We need the last element in the air path of a vacuum cleaner's body. It should quieten the exhaust and hold back carbon dust from the fan motor's brushes.

It sits in the mouth of the motor case's outlet, an opening 74 × 29 mm that narrows by 0.5° a side going inward. Its walls are about 14 mm deep at the two ends but only 3 mm at the middle, since the back of the case is round. The mouth stops 1 to 2 mm short of the housing's rear wall, which leans 1.25°. That wall has nine upright vent slots, 5 × 25 mm at 8 mm pitch. Air must not escape sideways through the gap between mouth and wall.

About 25 L/s of warm air passes, always outward. The part is fitted by hand before the case goes into the housing. 150,000 a year.

A soft open-cell foam does both jobs and follows the leaning wall, which a rigid grille with a filter cloth would not. It is die-cut from sheet, since the shape is a plain rectangle of one thickness.

I make it 75 × 30 mm over its taped edges, so the 74 × 29 opening squeezes it by 0.5 mm on each side. That grip holds it during assembly without glue. In use the air pushes it toward the vents, so it can't drift into the motor.

At 6 mm it is thick enough to bridge the 1 to 2 mm gap to the wall and still keep about 4 mm inside the outlet. At the middle, where the outlet's walls are 3 mm deep, its back stands about 1 mm into the case, which does no harm. The air enters it inside the tape, at 0.025 m³/s / (72 × 27 mm), or about 13 m/s. The corners have a 1 mm radius, where the tape turns round the core's square ones.

Open-cell foam alone would bridge the gap to the wall but not seal it. Air can seep sideways out of it, and 206 mm round the mouth × 1.5 mm would leave some 310 mm² of porous edge, against 1,125 mm² of vent slots. So I cut the open-cell core to 73 × 28 mm and run a strip of self-adhesive closed-cell foam tape, 1 mm thick and 6 mm wide, round its four edges. The part is fitted 2 mm proud of the mouth, so that the wall meets this rim as the case goes into the housing. The air then presses the rim against the plain wall round the slots.

CAD program (CadQuery, mm):

```python
"""Exhaust foam. Fills the motor case's snout: it quietens the exhaust and keeps back the motor's carbon dust."""

import cadquery as cq

thickness = 6

# The whole: an open-cell core, 73 x 28 with square corners, and closed-cell tape, 1 x 6, round its edges
result = cq.Workplane("XY").rect(75, 30).extrude(thickness).edges("|Z").fillet(1)
```
